Each of the three corners of a welded platform ring carries two leg pivots on its underside. Design the seat they bolt to. All six pivots must end up in one plane, although welding distorts the ring.

Datum: ring axis; r is outward along the corner's middle line, t across it.
- Pivot yokes centred at r = 855, t = ±138, with bases 254 mm along r and 160 mm across.
- Each has eight M10 screws at ±38 and ±114 along r and ±68 across, and two 8 mm dowels at ±68 across. The screws reach 13 mm beyond the base.
- Surrounding walls are 5 mm sheet: the inner one ends at 605 mm radius, the corner's front begins at r = 981. Yokes must not rest on their weld seams.
- An upright rib stands on the seat at each t = ±138.
- At its sides the seat ends at the corner's flanks and at two more upright ribs. The flanks' inner faces are 458 mm apart at the front, with 5 mm inside bends, and each splays 30° from r toward the ring's axis. The ribs are 5 mm thick, centred on rays 22.7° either side of the middle line.
- Load per yoke: 12 kN either way, 35 kN in a rare overrun.
- Yearly: 60.

The seat has to be flat after welding, so it must be machined last and carry stock for it. It is laser-cut from S235 at 15 mm and welded in. Once the ring is stress-relieved, 3 mm is faced off, which leaves 12 mm where the yokes bolt on.

Only the part beyond r = 720 is faced; the yokes begin at 728. The raw margin inside it has four M8 threads, by which the ring is bolted to the fixture, so all six yoke seats can be cut in one clamping. The plate is welded in 5 mm below the walls, so the faced seat still stands 2 mm below them, which keeps the yokes off the seams.

Yoke holes are drilled, tapped and reamed after facing, so welding cannot move them. The M10 threads use the full 12 mm. In the overrun the screws carry 35 / 8 = 4.4 kN each on average, and the ribs above take the load from the middle of each yoke.

The model, in build123d:

```python
"""Lobe pad: the seat in one corner, or lobe, of the ring.

The origin is on the ring's axis; r runs along -y and t along x. z = 0 is the faced underside, where the yokes bolt on, and z points up into the ring.
"""

import math
from build123d import *

UPPER_R = 855
UPPER_SPREAD = 138
YOKE_SCREWS = [(x, y) for x in (-114, -38, 38, 114) for y in (-68, 68)]
YOKE_DOWELS = [(0, -68), (0, 68)]
DOWEL_D = 8
DOWEL_PRESS = DOWEL_D - 0.03
RING_R = 872
RING_BORE_R = 600
RING_T = 5
RING_GAP = 0.1
LOBE_R, LOBE_HALF, LOBE_BEND = 986, 232, 5
PAD_T = 12
PAD_SEAT, PAD_STAYS, STAY_D = 720, [(x, -650) for x in (-150, -50, 50, 150)], 8  # a pad is faced from here outward; the fixture is bolted to tapped holes in its raw margin
FACING = 3  # the pads are faced by so much, seams and all, once the ring is welded and stress-relieved: on a portal mill, all three in one clamping
FLANK_R = LOBE_HALF * math.cos(math.radians(30)) + LOBE_R / 2
ARC = math.degrees(math.acos(FLANK_R / RING_R))  # half the angle of a round wall
RING_IN, RING_OUT = RING_BORE_R + RING_T + RING_GAP, RING_R - RING_T - RING_GAP


def polar(r, angle):
    return r * math.cos(math.radians(angle)), r * math.sin(math.radians(angle))


def outline(points, plane=Plane.XY):
    """A closed polygon as a sketch."""
    with BuildSketch(plane) as sketch:
        with BuildLine():
            Polyline(*points, close=True)
        make_face()
    return sketch.sketch


def wedge(half, inset=0):
    """The sector of 2 x half degrees about -y, its sides drawn in by inset."""
    tip = -inset / math.sin(math.radians(half))
    x, y = polar(3 * RING_R, half - 90)
    return outline([(0, tip), (-x, y + tip), (x, y + tip)])


def lobe(inset):
    """A lobe's outline, inset from the outside of its wall."""
    half, y = LOBE_HALF - inset * math.tan(math.radians(30)), inset - LOBE_R
    dx, dy = polar(400, 60)
    with BuildSketch() as sketch:
        add(outline([(-half, y), (half, y), (half + dx, y + dy), (-half - dx, y + dy)]))
        fillet(sketch.vertices().group_by(Axis.Y)[0], LOBE_BEND + RING_T - inset)
    return sketch.sketch


def ring_sector(r0, r1, half, inset=0, lobed=False):
    with BuildSketch() as sketch:
        Circle(r1, mode=Mode.ADD)
        if lobed:
            add(lobe(RING_T + RING_GAP))
        Circle(r0, mode=Mode.SUBTRACT)
        add(wedge(half, inset), mode=Mode.INTERSECT)
    return sketch.sketch


def over_yokes(points):
    """A yoke's hole pattern on a lobe pad."""
    return [(s * UPPER_SPREAD + y, x - UPPER_R) for s in (1, -1) for x, y in points]


RIB_INSET = RING_T / 2

with BuildPart() as pad:
    extrude(Pos(0, 0, -FACING) * ring_sector(RING_IN, RING_OUT, 60 - ARC, RIB_INSET, lobed=True), amount=PAD_T + FACING, dir=(0, 0, 1))
    with Locations((0, -PAD_SEAT)):
        Box(RING_R, RING_R, FACING, align=(Align.CENTER, Align.MAX, Align.MAX), mode=Mode.SUBTRACT)
    for spots, d in ((over_yokes(YOKE_SCREWS), 10), (over_yokes(YOKE_DOWELS), DOWEL_PRESS), (PAD_STAYS, STAY_D)):
        with Locations(*spots):
            Hole(d / 2)

result = pad.part
```
